Two hydraulic cylinders raise the saw's head by pushing up on one arm. Design that arm, 60 a year, painted, in a wet hall.

It stands on a flat plate, which is the datum, z 0. The plate has 17.5 holes for M16 screws from below at x -60, -5 and 50, all at y 0; the screws reach 25 into your piece. The cylinders hang from a 25 mm pin along y, at x -287, z 520. Their eyes have a radius of 25 and sit on either side of your arm, with 52 between them. The cylinders' bodies, 60 across, begin 29 below the pin and reach in under the arm. A power pack stands to the right from x 140. Before it, at x 102, y 0, a stop screw stands in the plate; its head is 30 across and reaches up to z 35.

Lifting takes 5.6 kN in all. Against a stop the cylinders push with 19.6 kN.

Everything lies in one plane, so a single plate does the job: S355, 50 thick, cut roughly and milled to its outline. It fits between the cylinder eyes with 1 on each side.

The narrowest place is the neck, 70 wide, centred 307 from the pin. At 19.6 kN the moment is 6.0 kN m, which gives 147 MPa, or about 153 with the pull. S355 of this thickness yields at about 335. In normal lifting it is under a third of that stress.

The arm is 86 deep. Its underside is at z 494, 3 above the cylinder bodies. The pin therefore sits low, with 47 of steel above the hole, where the push goes.

The foot is 170 wide. Against a stop the outermost screw is pulled with about 36 kN, which a tightened M16 holds. The M16 threads are in holes 30 deep.

The model, in CadQuery:

```python
"""Lift hook. Here y points up, as z does in the brief: it stands on the flat plate at y = 0, and the cylinders push on its arm.
TIE_Z (the plate's two faces), HOOK_PIN_Z and HOOK_Z are heights over the hall's floor."""

import cadquery as cq

TIE_Z = (2485, 2510)
PLATE_T = 50
CYLINDER_X = -287
HOOK_PIN_Z = 3030
HOOK_FOOT, HOOK_NECK, HOOK_ARM, HOOK_Z, HOOK_BOLTS = (-90, 80), (-15, 55), (-380, 75), (2830, 3004, 3090), (-60, -5, 50)
CYLINDERS = {  # by bore: rod, dead length, tube, pin, eye's width, neck, base, piston, gland, port
    50: (30, 205, 60, 25, 30, 29, 22, 40, 73, 16.7),
    100: (56, 300, 115, 40, 45, 44, 45, 80, 75, 21),
}


def prism(points, length):
    """A prism about the XY plane through (u, v) or (u, v, corner radius)."""
    body = cq.Workplane("XY").polyline([p[:2] for p in points]).close().extrude(length / 2, both=True)
    for u, v, r in (p for p in points if len(p) == 3):
        body = body.edges(cq.selectors.NearestToPointSelector((u, v, 0))).fillet(r)
    return body


shoulder, under, top = (z - TIE_Z[1] for z in HOOK_Z)
hook = prism([(HOOK_FOOT[0], 0), (HOOK_FOOT[1], 0), (HOOK_FOOT[1], shoulder, 10), (HOOK_NECK[1], shoulder, 10),
              (HOOK_NECK[1], under, 8), (HOOK_ARM[1], under, 8),
              (HOOK_ARM[1], top, 10), (HOOK_ARM[0], top, 10), (HOOK_ARM[0], under, 10), (HOOK_NECK[0], under, 20),
              (HOOK_NECK[0], shoulder, 20), (HOOK_FOOT[0], shoulder, 10)], PLATE_T)
pin_hole = (cq.Workplane("XY").center(CYLINDER_X, HOOK_PIN_Z - TIE_Z[1])
            .circle(CYLINDERS[50][3] / 2).extrude(PLATE_T / 2, both=True))
bolt_holes = cq.Workplane("XZ").pushPoints([(x, 0) for x in HOOK_BOLTS]).circle(16 / 2).extrude(-30)

result = hook.cut(pin_hole).cut(bolt_holes)
```
